- Links one runner block of a track carriage to the steel cheek beside it.
- Datum: inner face of the cheek, top of the block.
- Block: body 128 long and 86 wide, its near edge 19 from the cheek. Four M10 threads, 18 deep, lie 32 and 92 from the cheek and 80 apart along it.
- Between block and shoe: 4 mm of cast resin, which needs bare steel.
- Cheek: reaches from 17 below the datum to 48 above, where the deck begins. The deck has a 20 mm hole over each screw.
- Rail cover: a fixed 3 mm sheet that the carriage runs along, fitted after the block's screws. Its wall stands 135 from the cheek. Its roof lies 33 above the datum and ends 12 from the cheek.
- Load: 16 kN up from the block, repeated as the arm swings.
- The carriage is stress-relieved as a whole before the resin is cast.
- Quantity: 400 a year.

This is a short cantilever: 16 kN acts 62 mm from the cheek. A plate 200 long and 25 thick sees 16,000 × 62 × 6 / (200 × 25²) = 48 MPa at the root, which suits mild steel. It is sawn from bright flat and welded on.

The thickness also leaves 19 mm under the deck and 21 above the cheek's lower edge, room for a 12 mm fillet on both sides. The shoe must be welded to its cheek before the cheek goes under the deck, since no torch reaches the upper seam through a gap of 19. The rail cover's roof runs 4 above the plate and clears the upper fillet by just under 3, so neither may grow. The length of 200, well past the block's 128, lengthens those seams. The 130 width covers the block, whose far edge lies at 105, and stays 5 short of the rail cover's wall.

Four counterbores of 18 leave 12 mm under the heads, so a 30 mm screw gets 14 mm into the block. The nearest counterbore starts 23 from the cheek, clear of the fillet. The 11 mm holes are drilled after welding. The underside stays unpainted for the resin.

The model, in build123d:

```python
"""Carriage shoe, z up. The origin is the middle of its underside, 4 above the block's top; the cheek's inner face is at y = 65."""

from collections import namedtuple
from build123d import *

Z = Vector(0, 0, 1)
Cut = namedtuple("Cut", "kind at out d depth pitch sink", defaults=(0, 0))
CLEAR = {3: 3.4, 4: 4.5, 5: 5.5, 6: 6.6, 8: 9, 10: 11, 12: 13.5, 16: 17.5, 20: 22, 24: 25}


def drilled(spots, out, d, depth, sink=0):
    return [Cut("drill", Vector(p), out, d, depth, sink=sink) for p in spots]


def spot_faces(floors, out, d, height):
    return [Cut("spot", Vector(p) + out * height, out, d, height) for p in floors]


def mirrored(x, y):
    return [(x, y), (-x, y), (-x, -y), (x, -y)]


RAIL_Y = 380
BLOCK_HOLES = mirrored(40, 30)
DECK = (1480, 964, 30)
CHEEK = (40, 65)
CHEEK_Y = (DECK[1] - CHEEK[0]) / 2
SHOE = (200, 130, 25)
SHOE_Y = CHEEK_Y - (CHEEK[0] + SHOE[1]) / 2
SHOE_HOLES = [(x, y + RAIL_Y - SHOE_Y, 12) for x, y in BLOCK_HOLES]
SHOE_CUTS = drilled(SHOE_HOLES, Z, CLEAR[10], 12.5) + spot_faces(SHOE_HOLES, Z, 18, SHOE[2] - SHOE_HOLES[0][2])


def outline(points, plane=Plane.XY):
    return plane * Face(Wire.make_polygon([(*p, 0) for p in points]))


def half_section(points):
    """(radius, z) points as a face to revolve about z."""
    return outline(points, Plane.XZ)


def spun(points, plane=Plane.XY):
    return plane.location * Solid.revolve(half_section(points), 360, Axis.Z)


def pilot_drill(cut):
    """Diameter and depth of the drill that goes ahead of a tap or a reamer."""
    if cut.kind == "tap":
        d = cut.d - cut.pitch
        return (round(d + 0.01, 1) if d < 13 else round(2 * d) / 2), cut.depth + (3 if d <= 25 else 2) * cut.pitch
    if cut.kind == "ream":
        return cut.d - (0.2 if cut.d <= 13 else 0.5), cut.depth + 1
    return cut.d, cut.depth


def machine(cuts):
    """Takes the holes and seats out of the piece that is being built."""
    for kind in ("spot", "pocket", "seat", "ream", "drill", "tap"):
        tools = []
        for cut in (c for c in cuts if c.kind == kind):
            r, (d, depth) = cut.d / 2, pilot_drill(cut)
            points = [(0, 0), (r + cut.sink, 0)] + [(r, -cut.sink)] * bool(cut.sink)
            points += [(r, -cut.depth)] + [(d / 2, -cut.depth), (d / 2, -depth)] * (kind in ("tap", "ream"))
            point = 0.3 * d if kind in ("drill", "tap", "ream") and d <= 25 else 0
            tools.append(spun(points + [(0, -depth - point)], Plane(cut.at, z_dir=cut.out)))
        if tools:
            add(tools, mode=Mode.SUBTRACT)


ON_FLOOR = (Align.CENTER, Align.CENTER, Align.MIN)


def flat_bar(length, width, height, cuts):
    with BuildPart() as bar:
        Box(length, width, height, align=ON_FLOOR)
        machine(cuts)
    return bar.part


result = flat_bar(*SHOE, SHOE_CUTS)
```
